This screw keeps a PTFE taper plug tight in the changeover valve of a reagent dispenser. It squeezes an O-ring against a washer and so pulls the plug into its barrel. The user takes it up with a screwdriver as the plug beds in.

Datum: the plug's small end face, with the washer's face level with it.

- Plug: M5 x 0.8 thread, tapped 11.3 mm deep from that face.
- Washer: 10.8 mm hole, 14.6 mm outside.
- O-ring: 10 mm inside, 2.5 mm cord, lying on the washer. Squeezed by 0.45 mm it pulls with an estimated 57 N, and it must not creep out sideways.
- Wear brings the plug's end up to 1.5 mm out of the washer, towards the screw's head.

The pull is permanent, and lasts through steam at 121 °C for 20 minutes at a time. The screw stays outside the liquid. Quantity is 8,000 a year.

Permanent pull through repeated steam is the hard part, so the screw is moulded in PP with 30% glass, which creeps less than plain PP. At the thread's root, 4.0 mm across with a 1.8 mm core hole, the stress is 57/10.0 = 5.7 N/mm².

The plug's thread is soft PTFE, so the stud goes in 8.5 mm: 57/(π × 5 × 8.5) = 0.43 N/mm² round the thread. After 1.5 mm of wear it reaches 10 mm, still inside the 11.3 mm of thread. The stud is 10.55 mm long, which leaves 2.05 mm under the head for the squeezed ring and keeps the head clear of the worn plug.

From first touch, 0.45 mm of squeeze is 0.45/0.8 = 0.56 turn, easy to set by eye.

The head is 14.4 mm across. A rim 0.4 mm high round its face holds the O-ring in. The hole right through leaves the stud a wall of about 1.6 mm, which moulds without sinks. The screwdriver slot is 8 x 1.8 mm and 1.3 mm deep.

The model, in build123d:

```python
"""Plug screw. A good half turn past touching, it squeezes the O-ring that draws the taper tight. Its rim keeps the ring in.

The origin lies in the head's face under the O-ring, 2.05 mm below the plug's small end; the stud points up, along +z.
BARREL_Z and PLUG_Z are heights above the bench, of the barrel's lower end and the plug's small end."""

from build123d import *

CUT = Mode.SUBTRACT
COIN_W = 1.5
BARREL_Z = 238
PLUG_Z = 236.5
STUD_D = 5
STUD_GRIP = 8.5
STUD_CORE = 1.8
KEY_WASHER_T = 1.5
ORING_CORD = 2.5
ORING_SQUEEZE = 0.45
BUTTON_D = 14.4
BUTTON_H = 2.2
BUTTON_RIM, BUTTON_SLOT, BUTTON_SLOT_H = 0.4, 8, 1.3
UP = (Align.CENTER, Align.CENTER, Align.MIN)


def section(*points):
    """A half section to revolve about z, from corners (radius, height)."""
    with BuildSketch(Plane.XZ) as half:
        Polygon(*points, align=None)
    return half.sketch


def rod(d, start, end, plane=Plane.XY, d_end=None, mode=Mode.ADD):
    """A cylinder or cone along the plane's normal."""
    with Locations(plane.offset(start)):
        if d_end is None:
            return Cylinder(d / 2, end - start, align=UP, mode=mode)
        return Cone(d / 2, d_end / 2, end - start, align=UP, mode=mode)


KEY_WASHER_Z = BARREL_Z - KEY_WASHER_T
BUTTON_Z = KEY_WASHER_Z - ORING_CORD + ORING_SQUEEZE  # the face under the O-ring
STUD_L = PLUG_Z + STUD_GRIP - BUTTON_Z

r = BUTTON_D / 2
with BuildPart() as screw:
    revolve(section((0, -BUTTON_H), (r - 0.2, -BUTTON_H), (r, BUTTON_RIM), (r - 0.3, BUTTON_RIM), (r - 0.9, 0), (0, 0)), Axis.Z)
    fillet(screw.edges().sort_by(Axis.Z)[0], 1.3)
    rod(STUD_D, 0, STUD_L)
    rod(STUD_CORE - 0.3, -BUTTON_H, STUD_L, d_end=STUD_CORE, mode=CUT)
    with Locations((0, 0, -BUTTON_H)):
        Box(BUTTON_SLOT, COIN_W + 0.3, BUTTON_SLOT_H, align=UP, mode=CUT)  # for a screwdriver

result = screw.part
```
